Three small position switches sit on the front of a 2 mm steel sheet, and each is set by sliding it up to 1.2 mm either way from its middle position. Once the motor is mounted behind the sheet, nobody can get a spanner there. We need something behind the sheet that takes the switch's screws and moves along with it.

Each switch is 6.4 mm thick and held by two M2 screws, 10 mm long under the head and 9.5 mm apart. They pass through two parallel slots in the sheet, 2.2 mm wide and 4.6 mm long, which run square to the line between the screws.

Behind one of the switches, the motor's gearbox is only 2 mm from the sheet. Screw ends must not touch it. The switches' levers load the screws very lightly, but the setting must hold for 5,000 changeovers. We build 20,000 products a year with three switches each, which makes 60,000 pieces a year.

Two loose nuts would turn, and drop, where no tool reaches them. One strip with both threads can't turn, because each screw holds it for the other, and it follows the switch along the slots. Its threads are plain, so thread locker on both screws keeps them from working loose and losing the setting.

Its thickness comes from the screw: 10 mm less 6.4 mm of switch and 2 mm of sheet leaves 1.6 mm. At 1.5 mm the strip uses nearly all of that. The screw's end stands 0.1 mm proud, still 0.4 mm short of the gearbox.

The strip is 7 mm wide. Slid 1.2 mm to one side, its edge is 3.5 - 1.2 = 2.3 mm from the slot's middle, which is just where the slot ends, so it always bridges the slot. Its length of 16 mm leaves 2.25 mm of steel beyond each thread.

DC01 is strong enough for such light screws. The strip is pierced and blanked in one stroke, tapped M2, tumbled and zinc plated.

CAD program (build123d, mm):

```python
"""Switch nut. A strip behind the motor frame that takes both screws of a position switch"""

from build123d import *

SWITCH_PITCH = 9.5
SWITCH_NUT = (16, 7, 1.5)
SWITCH_HOLES = [(-SWITCH_PITCH / 2, 0), (SWITCH_PITCH / 2, 0)]


def oblong(w, h, at=(0, 0), r=0):
    with BuildSketch() as sketch:
        with Locations(at):
            RectangleRounded(w, h, r) if r else Rectangle(w, h)
    return sketch.sketch


def discs(d, *places):
    with BuildSketch() as sketch:
        with Locations(*(places or [(0, 0)])):
            Circle(d / 2)
    return sketch.sketch


def pad(sketch, start, end, draft=0, mode=Mode.ADD, plane=Plane.XY):
    """Extrudes a sketch from one height over the plane to another; with draft it narrows on the way."""
    foot = Plane(plane.offset(start).origin, z_dir=plane.z_dir * (end - start))
    solids = extrude(plane.offset(start) * sketch, abs(end - start), dir=foot.z_dir, mode=Mode.PRIVATE).solids()
    if draft:
        solids = [solid.draft(solid.faces().sort_by(Axis(foot.origin, foot.z_dir))[1:-1], foot, draft) for solid in solids]
    add(solids, mode=mode)


length, width, thickness = SWITCH_NUT
with BuildPart() as strip:
    pad(oblong(length, width, r=1.5) - discs(2, *SWITCH_HOLES), 0, thickness)

result = strip.part
```
